A tool shaft must turn a little more than half a turn each way and then stop dead, so a fixed peg is no use. This small lever sits beside the shaft. The shaft's cam finger pushes it over against one of two pins, depending on the direction.

Datum: the lever's pivot, on the plate's top face; x points at the shaft's axis, 35 away. The pivot is a shoulder screw, 4 in diameter and 6 long under its head. The pins are 3 in diameter, 5 high, at (6.2, ±6.1). The cam has a hub of 15 radius and a round-ended finger 4 wide reaching 23 from the shaft's axis, between 1.1 and 4.1 above the plate. The lever should swing 21 degrees each way.

At the stop the finger presses with 115 N, 13.5 from the pivot. One per machine, 200 a year.

The lever is a round boss with one finger pointing at the shaft. The finger is 4 mm wide, so its flank meets a pin after 21 degrees. Its round end reaches 17 mm from the pivot, far enough to catch the cam's finger and still 3 mm short of the cam's hub.

It is 5.8 mm thick. That covers the cam's full height and leaves 0.2 mm of play on the 6 mm shoulder, so the screw can be tightened without binding it. The bore is 4.1 mm for the same reason, in a 9 mm boss that stays clear of both pins.

The weak place is where the finger bends over a pin, 5.5 mm from the load: 115 x 5.5 = 630 N mm on a section 4 wide and 5.8 thick gives about 41 MPa. 6061-T6 stands several times that. It is milled from plate, with 1.7 mm fillets where finger and boss meet.

The model, in CadQuery:

```python
"""Stop dog."""

import cadquery as cq

FINGER_W = 4
DOG_REACH = 15
DOG_BOSS = 9
DOG_T = 5.8
DOG_SHOULDER = (4, 6)


def finger(boss, reach, thickness):
    """A round boss with a round-ended finger along x."""
    bar = (
        cq.Workplane("XY")
        .center(reach / 2, 0)
        .slot2D(reach + FINGER_W, FINGER_W)
        .extrude(thickness)
    )
    return (
        cq.Workplane("XY")
        .circle(boss / 2)
        .extrude(thickness)
        .union(bar)
        .edges("|Z")
        .filter(lambda edge: 0 < edge.Center().x < boss / 2 and abs(edge.Center().y) > 1)
        .fillet(1.7)
    )


def make_stop_dog():
    bore = cq.Workplane("XY").circle((DOG_SHOULDER[0] + 0.1) / 2).extrude(DOG_T)
    return finger(DOG_BOSS, DOG_REACH, DOG_T).cut(bore)


result = make_stop_dog()
```
